Two swivelling casters carry the nose of a robotic mower. The fork joins the wheel to the swivel stem. Yearly need: 40,000.

Heights are from the ground, distances from the swivel axis.
- Stem: stainless steel, 9.8 mm in diameter, its foot at 91 mm. It turns and slides in a bush whose flange, 18 mm across, has its underside at 104 mm; the fork stops against it.
- Wheel: 84 mm in diameter, hub 42.8 mm long. Its axle is an 8 mm pin, 42 mm high and 24 mm behind the swivel axis, with 52.2 mm between head and clip.
- Load: 80 N upward when the nose drops off a kerb onto one caster, and 40 N sideways at the ground.
- Wet grass winds round everything; the wheel must keep turning.
- Stem and fork are never taken apart.

The fork has to hold a thin stem firmly and straddle a wide wheel. Glass-filled nylon is tough enough for kerbs and can be moulded round the stem's end, which saves a joint.

A collar 16.5 mm across grips 13 mm of stem and ends at 104 mm as the face that meets the bush. The side load acts 97 mm below the middle of that grip: 40 x 97 = 3.9 N m. The 80 N, 24 mm behind the axis, adds 1.9 N m at right angles. Together they press with about 16 MPa at the ends of the grip.

When the mower is lifted, fork and wheel drop 10 mm and then hang from the stem. On a smooth stem they would hang by the nylon's shrinkage alone, which fades with moisture and creep. So the stem's designer is asked for a groove 2 mm wide and 0.5 mm deep round the middle of the grip, where the pressure is least. The fork is drawn with the ring of nylon that fills it.

The legs are 4 mm thick and about 30 mm wide. If one leg takes all 40 N at the axle, 46 mm below the crown, it bends at about 22 MPa. The same 1.84 N m bends the crown beside it, only 3 mm thick, at about 40 MPa. A sharp inner corner between them could double that or worse; its 2 mm radius keeps the peak to about 1.4 times, or 56 MPa. A rib across the crown ties collar and legs together.

The gap is 42 mm at the crown and opens by 1 degree a side for the mould's core. At the axle it is 43.6 mm, so the hub has 0.4 mm on each side. The crown clears the tyre by more than 4 mm.

CAD program (CadQuery, mm):

```python
"""Caster fork."""

import math
import cadquery as cq

CASTER_R = 42
TRAIL = 24
FORK_GAP, FORK_LEG, FORK_Z, FORK_TOP = 42, 4, 88, 104
STEM_D = 9.8


def tan(angle):
    return math.tan(math.radians(angle))


def drafted(width, foot, tip, draft):
    """A long block along x, raised from foot to tip, narrowing by the draft."""
    a = width / 2
    b = a - abs(tip - foot) * tan(draft)
    return cq.Workplane("YZ").polyline([(-a, foot), (a, foot), (b, tip), (-b, tip)]).close().extrude(60, both=True)


FORK_PROFILE = [(15, FORK_Z + 3), (-15, FORK_Z + 3), (-39, CASTER_R - 10), (-17, CASTER_R - 10), (14.5, 80)]
CASTER_PIN = 8
STEM_FOOT = FORK_Z + 3
KEY_DEEP, KEY_FROM, KEY_TO = 0.5, STEM_FOOT + 5.5, STEM_FOOT + 7.5  # the stem's groove at the middle of the grip, which the nylon fills


def fork_slot():
    """Its rounded upper edges leave a radius between the legs and the crown."""
    return drafted(FORK_GAP, FORK_Z, 20, draft=-1).faces(">Z").edges("|X").fillet(2)


def make_caster_stem():
    """The part of the stem that sits in the fork."""
    r = STEM_D / 2
    return (
        cq.Workplane("XZ")
        .polyline([
            (0, STEM_FOOT), (r - 0.5, STEM_FOOT), (r, STEM_FOOT + 0.5),
            (r, KEY_FROM), (r - KEY_DEEP, KEY_FROM), (r - KEY_DEEP, KEY_TO), (r, KEY_TO),
            (r, FORK_TOP + 1), (0, FORK_TOP + 1),
        ])
        .close()
        .revolve(360, (0, 0), (0, 1))
    )


# legs and crown
fork = (
    cq.Workplane("XZ")
    .polyline(FORK_PROFILE).close()
    .extrude(30, both=True)
    .faces("<Z").edges("<X").fillet(6)
    .faces("<Z").edges(">X").fillet(8)
    .intersect(drafted(FORK_GAP + 2 * FORK_LEG, FORK_Z + 3, 20, draft=-1))
    .cut(fork_slot())
)

# stem socket
socket_height = FORK_TOP - (FORK_Z + 1)
socket = cq.Workplane(obj=cq.Solid.makeCone(
    16.5 / 2 + socket_height * tan(1), 16.5 / 2, socket_height, cq.Vector(0, 0, FORK_Z + 1)
))

# rib across the crown, sloping down to both sides
rib_foot = FORK_Z + 2
foot_y = 24 + (FORK_Z + 3 - rib_foot) * tan(55)
top_y = 24 - (FORK_TOP - FORK_Z - 3) * tan(55)
foot_x = 2.6 / 2
top_x = foot_x - (FORK_TOP - rib_foot) * tan(0.5)
rib = (
    cq.Workplane("XZ")
    .polyline([(-foot_x, rib_foot), (foot_x, rib_foot), (top_x, FORK_TOP), (-top_x, FORK_TOP)]).close()
    .extrude(25, both=True)
    .intersect(
        cq.Workplane("YZ")
        .polyline([(-foot_y, rib_foot), (foot_y, rib_foot), (top_y, FORK_TOP), (-top_y, FORK_TOP)]).close()
        .extrude(5, both=True)
    )
)

caster_pin = cq.Workplane("XZ").center(-TRAIL, CASTER_R).circle((CASTER_PIN + 0.1) / 2).extrude(30, both=True)

result = fork.union(socket).union(rib).cut(make_caster_stem()).cut(caster_pin)
```
